A warehouse robot finds its position with a camera that reads codes on the floor. The bracket holds that camera over a hole in the chassis. Datum: the hole's centre, heights from the floor, mm.

- Chassis plate: top at 30, hole 72 across, M4 threads at x ±66.
- Camera: 50 x 50 body, 24 high, with its mounting face upward at 86. Four M4 threads at (±18, ±14). Its lead leaves forward, along y.
- Above, a ring of screw heads turns between radii 39 and 53, as low as 90. Inside it, nothing comes below 98.
- Upright webs stand at x ±113.
- The camera weighs 130 g and must not shake when the robot crosses 5 mm steps.
- 1,000 a year.

The camera must hang at 86 while screws turn at 90, so the bracket's top has to be thin and supported from both sides. A single strap of 2.5 mm steel, bent to a hat shape, does this. Its top lies from 86 to 88.5 and passes 1.5 under the screw heads. The camera's own screw heads reach 92.5, but they sit within the ring, where 98 is free.

With a leg on each side, the strap holds the light camera more stiffly than a one-sided arm of the same sheet. It is 44 wide. The legs are 99 apart inside, so the 50 mm body has about 24 on either side. Front and back stay open for the lead.

The feet reach to x ±75, well inside the webs, and stand flat on the plate. All six holes are 4.5, for M4. Laser cutting and four bends make the piece.

CAD program (build123d, mm):

```python
"""Camera bracket."""

import math
from build123d import *

UP, DOWN = (0, 0, 1), (0, 0, -1)
CLEAR = {3: 3.4, 4: 4.5, 5: 5.5, 6: 6.6, 8: 9, 10: 11}  # ISO 273 medium
FLOOR_Z = 25
FLOOR_T = 5
DECK = FLOOR_Z + FLOOR_T


def tan(degrees):
    return math.tan(math.radians(degrees))


def grid(x, y, z, about=(0, 0)):
    """The corners of a rectangle of these half sizes; two points if one of them is 0."""
    return [(about[0] + u, about[1] + v, z) for u in sorted({x, -x}) for v in sorted({y, -y})]


def plain(points, d, depth, way=DOWN, **more):
    """Drilled holes, from their mouths; more: countersink (its diameter), ream."""
    return [dict(at=tuple(p), along=tuple(way), d=d, depth=depth, **more) for p in points]


def drill(holes):
    """Cuts a table of holes from the part in hand."""
    tools = []
    for hole in holes:
        r, depth = hole["d"] / 2, hole["depth"] + (0 if hole.get("blind") else 0.3)
        wall = [(r, -0.3)]
        if "tap" in hole:
            major, end = hole["tap"] / 2, hole["tap_depth"]
            wall, r = ([(major, -0.3), (major, end), (r, end)], r) if hole["blind"] else ([(major, -0.3)], major)
        if "countersink" in hole:
            wall = [(hole["countersink"] / 2 + 0.3, -0.3), (r, hole["countersink"] / 2 - r)]
        point = r / tan(70) if hole.get("blind") else 0
        outline = Wire.make_polygon([(x, 0, z) for x, z in [(0, -0.3), *wall, (r, depth), (0, depth + point)]])
        tools.append(Plane(hole["at"], z_dir=hole["along"]).location * Solid.revolve(Face(outline), 360, Axis.Z))
    add(tools, mode=Mode.SUBTRACT)


def bent_section(start, heading, moves, thickness):
    """The edge of a bent sheet, which lies left of the path. A move is a length, or (radius, degrees to the left)."""
    at, way = Vector(start), Vector(1, 0).rotate(Axis.Z, heading)
    near, far = [], []
    for move in moves:
        inward = way.rotate(Axis.Z, 90)
        if isinstance(move, tuple):
            centre = at + inward * math.copysign(*move)
            for edges, p in ((near, at), (far, at + inward * thickness)):
                edges.append(Edge.make_three_point_arc(*(centre + (p - centre).rotate(Axis.Z, move[1] * f) for f in (0, 0.5, 1))))
            at, way = near[-1] @ 1, way.rotate(Axis.Z, move[1])
        else:
            for edges, p in ((near, at), (far, at + inward * thickness)):
                edges.append(Edge.make_line(p, p + way * move))
            at += way * move
    return Face(Wire([*near, Edge.make_line(near[-1] @ 1, far[-1] @ 1), *far[::-1], Edge.make_line(far[0] @ 0, near[0] @ 0)]))


BRACKET_T = 2.5
CAMERA_FOOT_SCREWS = grid(66, 0, DECK)


def moved(points, by):
    return [tuple(Vector(p) + Vector(by)) for p in points]


BEND = 2 * BRACKET_T  # outside radius
FOLD_IN, FOLD_OUT = (BEND, 90), (BEND - BRACKET_T, -90)
CAMERA_TOP, CAMERA_SCREWS = 86, grid(18, 14, 0)


def hat_section(foot, half, z, top):
    """A strap from one foot over the top to the other: feet out to foot, half its outer width, its underside z and top."""
    rise, toe = top + BRACKET_T - z - 2 * BEND, foot - half - BEND + BRACKET_T
    return Plane.XZ * bent_section((-foot, z), 0, [toe, FOLD_IN, rise, FOLD_OUT, 2 * (half - BEND), FOLD_OUT, rise, FOLD_IN, toe], BRACKET_T)


with BuildPart() as bracket:
    extrude(hat_section(75, 52, DECK, CAMERA_TOP), 22, both=True)
    drill(plain(CAMERA_FOOT_SCREWS + moved(CAMERA_SCREWS, (0, 0, CAMERA_TOP)), CLEAR[4], BRACKET_T, UP))

result = bracket.part
```
